- Hand lever for a quarter-turn valve, 2,000 a year. Origin: the stem's axis, at the lever's seat, 44.5 mm above the pipe's axis.
- Stem: 10 mm round with flats 6.95 mm apart, parallel to the lever. Above the seat come a washer 16.2 mm across and an M10 nut, turned by a socket.
- Stops on the housing, 90° apart, lie from 7.5 to 12 mm below the seat and reach 15.5 mm out from the axis. They are spaced for a stop piece 8 mm wide, opposite the grip.
- A gland nut below the seat has corners 9.8 mm from the axis.
- Torque 16 N m, also against a stop; at most 150 N at the end.
- Pipe flanges reach 35 mm above the pipe's axis. Gloved fingers need 25 mm over them, under a grip cover of about 1 mm.
- Reach at most 160 mm, height at most 35 mm.

One strip, 20 × 3 mm, makes grip, crank and stop. It is laser cut, bent soft, drilled, broached and then hardened.

**Length.** At 142 mm, 16 N m needs 113 N.

**Crank.** It rises 21.5 mm at 68°, which leaves about 30 mm over the flanges. It starts 19 mm from the axis, clear of washer and socket. Side force twists it with about 12 N m: 3 × 12,000 / (20 × 3²) = 200 MPa of shear. Soft 304 would yield; hardened 420 does not.

**Stop.** The tail narrows to 8 mm and bends down 12 mm, 12.5 mm from the axis, past the gland nut. Against a stop it takes 16,000 / 14 = 1,140 N.

**Hole.** It is 10.2 mm round with flats 7 mm apart, 0.05 mm over the stem's. Broaching after bending keeps it true to the tab. The bends have a 4.5 mm inside radius, 1.5 times the thickness.

The model, in CadQuery:

```python
"""Lever."""

import math
import cadquery as cq

PLAY = 0.1
STOP_LOW = 32.5
STEM_THREAD = 10
LEVER_FLATS = 7
LEVER_AT, LEVER_L, LEVER_W, LEVER_T, BEND_R = 44.5, 142, 20, 3, 4.5
CRANK_AT, CRANK_ANGLE, CRANK_RISE = 19, 68, 21.5
TAB_AT, TAB_W, TAB_DROP, TAPER_FROM = 12.5, 8, LEVER_AT - STOP_LOW, 3
LEVER_HOLE = STEM_THREAD + 2 * PLAY
BEND_K = 0.43  # place of the neutral layer in a bend


def lever_line():
    """Corners of the middle line of the lever's strip in x and z: tab end, tail, foot and top of the crank, start of the round tip."""
    mid = LEVER_T / 2
    top = CRANK_AT + CRANK_RISE / math.tan(math.radians(CRANK_ANGLE))
    return [(-TAB_AT - mid, -TAB_DROP), (-TAB_AT - mid, mid), (CRANK_AT, mid), (top, mid + CRANK_RISE), (LEVER_L - LEVER_W / 2, mid + CRANK_RISE)]


_, (tab, mid), *crank = lever_line()
heel, bend = BEND_R - TAB_AT, BEND_R + mid  # where the tab's bend begins, and the bends' middle radius
arc = math.radians(90) * (BEND_R + BEND_K * LEVER_T)


def width(angle):
    """The tail narrows evenly, right round its bend, to the stop tab."""
    return TAB_W + (LEVER_W - TAB_W) * arc * (1 - angle / 90) / (arc - heel - TAPER_FROM)


def bend_section(angle):
    """Outline of the strip at an angle round the tail's bend."""
    c, s = math.cos(math.radians(angle)), math.sin(math.radians(angle))
    plane = cq.Plane(origin=(heel, 0, -BEND_R), xDir=(-s, 0, c), normal=(-c, 0, -s))
    return cq.Workplane(plane).center(bend, 0).rect(LEVER_T, width(angle)).val()


# Crank and grip
path = cq.Wire.makePolygon(
    [cq.Vector(x, 0, z) for x, z in [(-TAPER_FROM, mid), *crank]]
).fillet(bend)
strip = (
    cq.Workplane("YZ", origin=(-TAPER_FROM, 0, mid))
    .rect(LEVER_W, LEVER_T)
    .sweep(path)
)
grip = (
    cq.Workplane("XY", origin=(crank[-1][0], 0, CRANK_RISE))
    .circle(LEVER_W / 2)
    .extrude(LEVER_T)
)

# Tail, its bend and the stop tab
tail = (
    cq.Workplane("XY")
    .polyline([
        (heel, -width(0) / 2),
        (-TAPER_FROM, -LEVER_W / 2),
        (-TAPER_FROM, LEVER_W / 2),
        (heel, width(0) / 2),
    ])
    .close()
    .extrude(LEVER_T)
)
tail_bend = cq.Workplane(obj=cq.Solid.makeLoft([bend_section(angle) for angle in range(0, 91, 15)]))
stop_tab = (
    cq.Workplane("XY", origin=(tab, 0, -TAB_DROP))
    .rect(LEVER_T, TAB_W)
    .extrude(TAB_DROP - BEND_R)
)

# A double-D hole takes the stem
stem_hole = (
    cq.Workplane("XY")
    .circle(LEVER_HOLE / 2)
    .extrude(LEVER_T)
    .intersect(cq.Workplane("XY").rect(LEVER_W, LEVER_FLATS).extrude(LEVER_T))
)

result = strip.union(grip).union(tail).union(tail_bend).union(stop_tab).cut(stem_hole)
```
